Datum: the axis of a round coupling on the front of a plastic housing.

- Keeps a steel hook from scraping the housing when the unit is lowered on or lifted off. The hook's disc is 112 mm in diameter.
- Lies on the housing's front wall, which is 3 mm thick and soft. The wall's lower edge is 184 mm below the axis, and the hook comes up past it as the unit is lowered.
- The coupling's neck, 70 mm in diameter, passes through. Its 124 mm flange stands about 4.2 mm in front of the wall and is fitted afterwards.
- Two M4 screws, 47 mm to each side and 42 mm up, pass through pad and wall into a metal plate behind. Their heads, 2.2 mm high, must pass behind the flange.
- A round socket sits 88 mm above the axis. It is 26 mm across beside the pad, and 30 mm further out.
- Load: knocks and rubbing from the hook.
- Wiped with disinfectant. 40 a year.

Rubbing steel would soon score the plastic wall, so the wear face has to be metal, yet thin. Aluminium sheet of 2 mm plus a 2.2 mm screw head just passes behind the coupling's flange; at the screws, where the tapered wall stands further back, about 0.5 mm remains.

The pad is 112 mm wide, the same as the hook's disc, and 254 mm high. Its upper edge stops 74 mm above the axis, 1 mm under the socket, whose 30 mm part passes about 0.5 mm in front of the pad. Corners of 14 mm radius leave no points to catch a cloth.

The hook comes up the wall from its lower edge, so the pad reaches down to 180 mm below the axis, 4 mm short of that edge. A pad that started 74 mm below the axis would leave 110 mm of wall bare to the steel, and from there on the coupling's flange keeps the hook off anyway.

Two countersunk M4 screws, 30 mm to each side and 165 mm below the axis, keep the foot from springing off the wall and catching the hook. Their heads lie flush with the pad's face, and reach about 0.5 mm through the sheet into the wall, so the housing's designer is asked for two 5.5 mm holes there. Washers and lock nuts behind the wall go on from the housing's open underside once it is in place. Nuts, washers and these two screws come out before it is lifted, since they wouldn't pass the metal plate.

The 72 mm hole clears the coupling's neck by 1 mm all round. Two 4.5 mm holes take the upper screws, whose pull the pad spreads over the soft wall. The flat shape is laser-cut and countersunk at the foot, then painted in the housing's colour.

The model, in build123d:

```python
"""Housing pad. Keeps the hook off the housing; the origin is on the coupling's axis."""

from math import radians, sin, tan
from build123d import *

Z = Vector(0, 0, 1)
CLEAR = {3: 3.4, 4: 4.5, 5: 5.5, 6: 6.6, 8: 9, 10: 11, 12: 13.5, 16: 17.5}
HOOK_Z = 522
COUPLING_HOLE = 72
HOUSING_PAD, HOUSING_PAD_ZS, HOUSING_PAD_SCREWS = (112, 2), (342, 596), [(-47, 564), (47, 564)]
HOUSING_PAD_FOOT_SCREWS = [(-30, 357), (30, 357)]  # flush, as the hook rubs over them


def at(point, up=Z, along=None):
    """The place whose Z points along up, and whose X along along."""
    return Location(Plane(tuple(point), x_dir=along, z_dir=up))


def boss(d, length, points=((0, 0, 0),), way=Z, mode=Mode.ADD):
    with Locations(*[at(Vector(p), way) for p in points]):
        Cylinder(d / 2, length, align=(Align.CENTER, Align.CENTER, Align.MIN), mode=mode)


def drill(d, depth, points=((0, 0, 0),), way=Z):
    boss(d, depth, points, way, Mode.SUBTRACT)


def countersink(d, depth, points, way):
    """Seats for ISO 10642 heads."""
    drill(CLEAR[d], depth, points, way)
    with Locations(*[at(Vector(p), way) for p in points]):
        Cone(1.125 * d, d / 2, 0.625 * d, align=(Align.CENTER, Align.CENTER, Align.MIN), mode=Mode.SUBTRACT)


def outline(points, plane=Plane.XY):
    """A closed sketch through corners (x, y) or (x, y, radius)."""
    arcs = []
    for before, corner, after in zip(points[-1:] + points[:-1], points, points[1:] + points[:1]):
        p, r = Vector(corner[:2]), corner[2] if len(corner) > 2 else 0
        a, b = (Vector(before[:2]) - p).normalized(), (Vector(after[:2]) - p).normalized()
        half = radians(a.get_angle(b)) / 2
        arcs.append((p + a * (r / tan(half)), p + (a + b).normalized() * (r / sin(half) - r), p + b * (r / tan(half))) if r else (p,))
    with BuildSketch(plane) as sketch:
        with BuildLine():
            for arc, following in zip(arcs, arcs[1:] + arcs[:1]):
                if len(arc) == 3:
                    ThreePointArc(*arc)
                if (following[0] - arc[-1]).length > 1e-4:
                    Line(arc[-1], following[0])
        make_face()
    return sketch.sketch


def rounded(w, h, r, plane=Plane.XY):
    return outline([(x * w / 2, y * h / 2, r) for x, y in ((-1, -1), (1, -1), (1, 1), (-1, 1))], plane)


(w, t), (low, top) = HOUSING_PAD, HOUSING_PAD_ZS
with BuildPart() as pad:
    extrude(Pos(0, (low + top) / 2 - HOOK_Z) * rounded(w, top - low, 14), t)
    drill(COUPLING_HOLE, t)
    drill(CLEAR[4], t, [(x, z - HOOK_Z) for x, z in HOUSING_PAD_SCREWS])
    countersink(4, t, [(x, z - HOOK_Z, t) for x, z in HOUSING_PAD_FOOT_SCREWS], -Z)

result = pad.part
```
